- Keeps rain out of a small aircraft's electronics bay, under a lid that is opened in the field.
- Datum: the centre of the lid's flat seat, with its length along the aircraft.
- The seat is a recess of 84 × 280 mm with 15 mm corners. The opening inside it is 70 × 248 mm with 8 mm corners.
- The lid's rim presses on a 3 mm wide band, 0.3 mm in from the recess's wall, and on a 16 mm square round each of its two stops.
- Two round stops under the lid, 8 mm across, must stand directly on the seat 131.5 mm ahead of and behind the datum. They hold the rim 2 mm above it. An M4 screw passes through each.
- The lid is closed by hand with those two screws only.
- 50 a year.

Two hand screws have to close a rim about 700 mm long, so the seal must be soft. I choose closed-cell foam, which takes up no water, 3 mm thick. The lid's stops leave it 2 mm, so beside the screws it is squeezed by a third whatever their torque.

Midway between the screws the foam bows the lid up. A soft grade that presses back with 30 kPa at this squeeze loads the two 3 mm rims with 0.18 N/mm together. Over the 263 mm between the screws, that load would lift the nylon lid (1700 MPa, about 8400 mm⁴) by 5 × 0.18 × 263⁴ / (384 × 1700 × 8400) = 0.8 mm. The foam eases as the lid rises, though less toward the screws, so it settles at about 0.5 mm. That leaves 0.5 mm of squeeze, a sixth. There the foam still presses with about 15 kPa, and rain standing 20 mm deep round the lid with only 0.2 kPa, so it stays out. A firmer foam would leave less, so the grade must be no firmer than this.

It is one closed frame, because a strip would leave a joint that can leak. The outside is 0.4 mm smaller than the recess all round, so it drops in without buckling. The inside follows the opening. That makes the long sides 6.6 mm wide, well over the 3 mm rim, and the ends 15.6 mm wide.

The stops pass through 8.5 mm holes in the ends. More than 3 mm of foam remains on either side of each hole, so the frame stays closed round the screws.

The laser cuts outline and holes in one go, without a cutting die for 50 pieces a year.

The part in FreeCAD (millimetres):

```python
"""Rear gasket."""

import FreeCAD as App
import Part
from FreeCAD import Vector

SIDES = (1, -1)  # ahead of the datum, behind it
REAR_HATCH = (104, 384, 42, 22)
HATCH_LEDGE = 7
HATCH_END = 16
HATCH_R = 15
GASKET_T = 3
HATCH_STOP = 8


def rounded(x0, x1, y0, y1, r):
    box = Part.makeBox(x1 - x0, y1 - y0, GASKET_T, Vector(x0, y0, 0))
    return box.makeFillet(r, [e for e in box.Edges if e.BoundBox.ZLength > GASKET_T / 2])


def holes(d, places):
    return [Part.makeCylinder(d / 2, GASKET_T + 2, Vector(x, y, -1)) for x, y in places]


def hatch_plan(hatch, side=0.0, end=None):
    y0, y1, half, _ = hatch
    reach = (y1 - y0) / 2 - (side if end is None else end)
    return rounded(side - half, half - side, -reach, reach, HATCH_R - side)


def hatch_screws(hatch):
    return [(0, s * ((hatch[1] - hatch[0]) / 2 - HATCH_END / 2 - 0.5)) for s in SIDES]


hatch = REAR_HATCH

part = hatch_plan(hatch, 0.4)
part = part.cut(hatch_plan(hatch, HATCH_LEDGE, HATCH_END))
for hole in holes(HATCH_STOP + 0.5, hatch_screws(hatch)):
    part = part.cut(hole)

result = part
Part.show(result)
```
